Inside a wheel motor, this part joins the wound core to the fixed shaft and holds the encoder board. Heights in mm are from the shaft's shoulder, which stops the part from above.

- Shaft: 21.95 across below the shoulder, 28 above; key 6 wide, 2.5 proud, 8 of straight flank.
- Core: bore 60, from -22.5 to +7.5, fitted from below. A round key, 4 × 16, lies on the bore circle 40° from the shaft key.
- Winding insulation on the core's upper end begins at radius 32.2; leads cross inward above it.
- Encoder board: radius 29.2, upper face at -16.6, three M2 screws on a 28 circle at 60°, 180° and 300° from the key.
- Two leads with plugs up to 6.3 × 3.6 pass down to the board. Three wire joints, 4 × 10, need holding at radius 21.2.
- Torque 21.5 N m; 100 °C.
- 3,000 a year.

Windows, posts and a thin rim in one piece suit die-casting in A380 at 3,000 a year. A 4 mm web lies between hub and rim, so the two die halves part there, with 2° of draft on the walls.

The rim is turned to 59.92 mm for bonding into the core. A lip of 31.4 mm radius stops the core and stays 0.8 mm inside the insulation. The rim ends at -13.5 mm, which leaves the lower part of the core's bore free for the board. Its upper inner edge is chamfered for the leads.

Four windows, 7.4 mm wide radially, pass the plugs. The spokes between them have pairs of 3 mm holes, for ties round the wire joints. Three posts reach down to the board and are tapped M2.

The keyway is broached. Torque presses its flank with 21,500 / 12.25 / (8 × 2.5) = 88 MPa; the round key's groove sees 22 MPa.

CAD program (OpenSCAD, mm):

```openscad
// Carrier. The shaft's shoulder is at z = 35, and the shaft's key lies towards +X.

$fn = 96;
FN_LARGE = 240;
eps = 0.01;

WIDTH = 66.3;
BREAK = 0.3;  // a broken edge
LEAD = 0.5;  // a lead-in
TYRE_W = 44;
TYRE_Z = 30;
SIDE_LOW = TYRE_Z - TYRE_W / 2;
LIP_T = 4.5;
LIP_Z = SIDE_LOW + LIP_T;
CAST_DRAFT = 2;
CAST_FILLET = 1;
HUB_D = 22;
KEY_W = 6;
KEY_PROUD = 2.8;
CORE_BORE_R = 30;
CORE_Z = LIP_Z;
SHEET = 0.5;
SHEETS = 60;
PIN_D = 4;
PIN_LONG = 16;
PIN_TURN = 40;
STACK = SHEET * SHEETS;
CORE_TOP = CORE_Z + STACK;
CARRIER_Z = 21.5;
WEB_Z = 31;
WEB_T = 4;
HUB_R = 16;
CARRIER_IN_R = 26.5;
STOP_R = 31.4;  // the lip that the core stops on
STOP_T = 1.5;
CORE_PLAY = 0.04;
SPOKES = 4;
WINDOW_IN_R = 17.6;
WINDOW_R = 25;
WINDOW_ARC = 46;
WINDOW_CORNER = 2;
JOINT_R = 21.2;
JOINT_D = 4;
TIE_T = 1;
TIE_HOLE = 3;
POSTS = 3;
POST_R = 14;
POST_D = 5;
POST_TURN = 60;
POST_SCREW = 2;
POST_TAP = 5.5;
POST_DRILL = 7;
WEB_TOP = WEB_Z + WEB_T;
SPOKE_TURN = 180 / SPOKES;
TARGET_Z = 14.8;
TARGET_T = 1;
ENCODER_GAP = 1;
BOARD_T = 1.6;
BOARD_Z = TARGET_Z + TARGET_T + ENCODER_GAP;
BOARD_TOP = BOARD_Z + BOARD_T;

function unit(v) = v / norm(v);
function xy(c) = [c[0], c[1]];

// The arc of radius r that rounds corner p between its neighbours a and b.
function rounded(a, p, b, r, steps = 16) =
    let (
        u = unit(a - p),
        w = unit(b - p),
        half = acos(u * w) / 2,
        centre = p + unit(u + w) * r / sin(half),
        from = p + u * r / tan(half) - centre,
        start = atan2(from[1], from[0]),
        sweep = sign(cross(p - a, b - p)) * (180 - 2 * half)
    )
    [for (i = [0:steps]) centre + r * [cos(start + sweep * i / steps), sin(start + sweep * i / steps)]];

// A polygon through (u, v) corners; a third number rounds that corner.
module outline(corners) {
    n = len(corners);
    polygon([
        for (i = [0:n - 1])
            let (c = corners[i])
            each len(c) == 3
                ? rounded(xy(corners[(i + n - 1) % n]), xy(c), xy(corners[(i + 1) % n]), c[2])
                : [c]
    ]);
}

// A blind tapped hole with a chamfered mouth, from z = 0 down.
module tapped(d, pitch, thread, depth, point = 140) {
    core = (d - pitch) / 2;
    mouth = d / 2 + 0.2;
    rotate_extrude()
        polygon([
            [0, eps], [mouth, eps], [mouth, 0], [d / 2, -0.2], [d / 2, -thread],
            [core, -thread], [core, -depth], [0, -depth - core / tan(point / 2)]
        ]);
}

_rim = CORE_BORE_R - CORE_PLAY;
_draft = tan(CAST_DRAFT);
CARRIER_TOP = CORE_TOP + STOP_T;
CARRIER_OUTSIDE = [
    [_rim - LEAD, CARRIER_Z], [_rim, CARRIER_Z + 2 * LEAD], [_rim, CORE_TOP],
    [STOP_R, CORE_TOP], [STOP_R, CARRIER_TOP - BREAK], [STOP_R - BREAK, CARRIER_TOP]
];
_edge = CARRIER_IN_R + (CARRIER_TOP - LEAD - WEB_TOP) * _draft;  // chamfered where the winding's leads pass over it
CARRIER_ABOVE = [[_edge + LEAD, CARRIER_TOP], [_edge, CARRIER_TOP - LEAD], [CARRIER_IN_R, WEB_TOP, CAST_FILLET]];
CARRIER_BORE = [
    [HUB_D / 2 + LEAD, WEB_TOP], [HUB_D / 2, WEB_TOP - LEAD],
    [HUB_D / 2, CARRIER_Z + BREAK], [HUB_D / 2 + BREAK, CARRIER_Z]
];
CARRIER_BELOW = [
    [HUB_R - (WEB_Z - CARRIER_Z) * _draft, CARRIER_Z], [HUB_R, WEB_Z, CAST_FILLET],
    [CARRIER_IN_R, WEB_Z, CAST_FILLET], [CARRIER_IN_R + (WEB_Z - CARRIER_Z) * _draft, CARRIER_Z]
];
TIE_R = [for (side = [-1, 1]) JOINT_R + side * (JOINT_D + TIE_T) / 2];

OPENING_H = WEB_T + 2;
OPENING_GROWTH = OPENING_H * _draft;

module drafted_hole(r) {
    cylinder(h = OPENING_H, r1 = r, r2 = r + OPENING_GROWTH);
}

// A ring sector with rounded corners that widens upwards.
module window() {
    in_r = WINDOW_IN_R + WINDOW_CORNER;  // where the corners have their centres
    out_r = WINDOW_R - WINDOW_CORNER;
    in_turn = WINDOW_ARC / 2 - asin(WINDOW_CORNER / in_r);
    out_turn = WINDOW_ARC / 2 - asin(WINDOW_CORNER / out_r);

    rotate([0, 0, -in_turn])
        rotate_extrude(angle = 2 * in_turn, $fn = FN_LARGE)
            polygon([
                [WINDOW_IN_R, 0], [WINDOW_R, 0],
                [WINDOW_R + OPENING_GROWTH, OPENING_H], [WINDOW_IN_R - OPENING_GROWTH, OPENING_H]
            ]);
    for (side = [-1, 1])
        hull()
            for (c = [[in_r, in_turn], [out_r, in_turn], [out_r, out_turn]])
                rotate([0, 0, side * c[1]])
                    translate([c[0], 0, 0])
                        drafted_hole(WINDOW_CORNER);
}

// A window, and the two holes for the tie on the spoke next to it.
module carrier_openings() {
    translate([0, 0, WEB_Z - 1]) {
        window();
        for (r = TIE_R)
            rotate([0, 0, SPOKE_TURN])
                translate([r, 0, 0])
                    drafted_hole(TIE_HOLE / 2);
    }
}

// One of the posts that carry the encoder board; it runs up the hub to the web.
module carrier_post() {
    h = WEB_Z + 1 - BOARD_TOP;
    translate([0, 0, BOARD_TOP])
        cylinder(h = h, r1 = POST_D / 2, r2 = POST_D / 2 + h * tan(1));
}

module at_posts() {
    for (i = [0:POSTS - 1])
        rotate([0, 0, POST_TURN + i * 360 / POSTS])
            translate([POST_R, 0, 0])
                children();
}

module carrier() {
    difference() {
        union() {
            rotate_extrude($fn = FN_LARGE)
                outline(concat(CARRIER_OUTSIDE, CARRIER_ABOVE, CARRIER_BORE, CARRIER_BELOW));
            at_posts() carrier_post();
        }
        for (i = [0:SPOKES - 1])
            rotate([0, 0, i * 360 / SPOKES])
                carrier_openings();
        at_posts()
            translate([0, 0, BOARD_TOP])
                rotate([180, 0, 0])
                    tapped(POST_SCREW, 0.4, POST_TAP, POST_DRILL);
        translate([0, -KEY_W / 2, 0])
            cube([HUB_D / 2 + KEY_PROUD, KEY_W, WIDTH]);
        rotate([0, 0, PIN_TURN])
            translate([CORE_BORE_R, 0, CARRIER_Z - eps])
                cylinder(h = PIN_LONG + eps, d = PIN_D);
    }
}

carrier();
```
